We need 10,000 a year of a catch that holds a spraying drone's lift-out tank in its bay; full, the tank weighs 21.4 kg, and the catch must hold that weight (210 N) if the machine turns over, without a jolt opening it. The tank has a round nose, 32 mm across and 14 mm proud of its front face, with its top 60 mm above a 3 mm deck; the catch stands on that deck 7 mm in front of the tank's face, where two 4.5 mm holes lie 52 mm apart and 10 mm further forward. It must snap shut as the tank is lowered and open by thumb, through a cover opening 74 mm wide and 24 mm deep centred on its standing line, in rain and farm chemicals.

With 210 N on it, a barb beside the nose would be loaded off-centre and could rock open. I use a loop instead: the nose passes through a window, and its top bears on the window's upper edge, in line with the two legs. A pull then stretches them instead of rocking them open. They are 13 mm wide and, with the mould's draft, at least 2.1 mm thick, so the stress is at most 210 / 55 = 3.8 MPa. The bar above the window is about 13 mm high and bends by at most 210 x 44 / 4 = 2.3 N m, or about 30 MPa.

The window is 44 mm wide with 12 mm corners, and leaves 1 mm above the nose. A close fit of 0.1 mm would be too little for it to snap shut: the foot's drafted underside stands 0.25 mm off the deck at the screws, which pull the loop down by up to that much, and a blown HDPE tank can easily carry its nose 0.5 mm high. Together they take up to 0.75 mm, so the window's upper edge stands 61 mm above the deck. As the tank comes down, the nose rides on a sloping tab and pushes the loop back 7 mm. That strains the legs by roughly 1%, so they taper from about 2.5 mm at the foot to 2.2 mm. The same tab takes the thumb.

It is one moulding in PA6-GF30. One slide forms the window and another the two screw holes in the 4 mm foot.

CAD program (FreeCAD, mm):

```python
"""Tank catch. A springy loop on the deck in front of the tank. z = 0 is the deck's top, and y points forward, away from the tank; FRAME_TOP (the deck) and TANK_NOSE_TOP are heights in the whole machine. The tank's nose pulls in line with its legs, so that a jolt can't open it"""

import math
import FreeCAD as App
import Part
from FreeCAD import Vector

X, Y, Z = Vector(1, 0, 0), Vector(0, 1, 0), Vector(0, 0, 1)
BOTH = (1, -1)
CLEAR = {2: 2.4, 3: 3.4, 4: 4.5, 5: 5.5}  # clearance drills
FRAME_TOP = 535
CATCH_FOOT = 4
TANK_CATCH_WIDTH = 70
TANK_NOSE = (32, 14)
TANK_NOSE_TOP = 595
TANK_CATCH_SCREWS = [(s * 26, 10) for s in BOTH]
TANK_CATCH_PLAY = 1  # for a nose that stands high, and a foot that its screws pull down


def tan(degrees):
    return math.tan(math.radians(degrees))


def level(points, z):
    return [Vector(x, y, z) for x, y in points]


def outline(points, radii, normal, inset=0):
    """A polygon, anticlockwise about normal, with a radius for each corner; inset moves all sides inwards."""
    corners = []
    for i, (point, radius) in enumerate(zip(points, radii)):
        before = (point - points[i - 1]).normalize()
        after = (points[(i + 1) % len(points)] - point).normalize()
        n1, n2 = normal.cross(before), normal.cross(after)
        corner = point + (n1 + n2) * (inset / (1 + n1.dot(n2)))
        if radius:
            convex = normal.dot(before.cross(after)) > 0
            radius += -inset if convex else inset
            half = before.getAngle(after) / 2
            reach = radius * math.tan(half)
            middle = corner + (after - before).normalize() * (radius / math.cos(half) - radius)
            corners.append([corner - before * reach, middle, corner + after * reach])
        else:
            corners.append([corner])
    edges = []
    for i, corner in enumerate(corners):
        if len(corner) == 3:
            edges.append(Part.Arc(*corner).toShape())
        edges.append(Part.LineSegment(corner[-1], corners[(i + 1) % len(corners)][0]).toShape())
    return Part.Wire(edges)


def block(points, radii, normal, h, taper):
    """A block that narrows away from its outline."""
    foot = outline(points, radii, normal)
    end = outline(points, radii, normal, h * tan(taper))
    end.translate(normal * h)
    return Part.makeLoft([foot, end], True, True)


def slab(points, radii, width, angle):
    """A profile drawn out to both sides of its plane, with draft away from it."""
    half = block(points, radii, X, width / 2, angle)
    return half.fuse(half.mirror(Vector(0, 0, 0), X)).removeSplitter()


def tank_catch_window():
    top, low = TANK_NOSE_TOP + TANK_CATCH_PLAY - FRAME_TOP, CATCH_FOOT + 3
    side = (TANK_NOSE[0] + 12) / 2
    points = [Vector(-side, 0, low), Vector(-side, 0, top), Vector(side, 0, top), Vector(side, 0, low)]
    return block(points, [12] * 4, Y, 8, -1)


profile = [(0, 0), (19, 0), (19, CATCH_FOOT), (3.1, CATCH_FOOT), (2.7, 74), (11, 85), (9, 86.6), (0, 75)]
piece = slab([Vector(0, y, z) for y, z in profile], [3, 0, 0, 1.5, 0, 0, 0, 0], TANK_CATCH_WIDTH, 0.55)
piece = piece.cut(tank_catch_window())
for point in level(TANK_CATCH_SCREWS, -1):
    piece = piece.cut(Part.makeCylinder(CLEAR[4] / 2, 6, point, Z))

result = piece
Part.show(result)
```
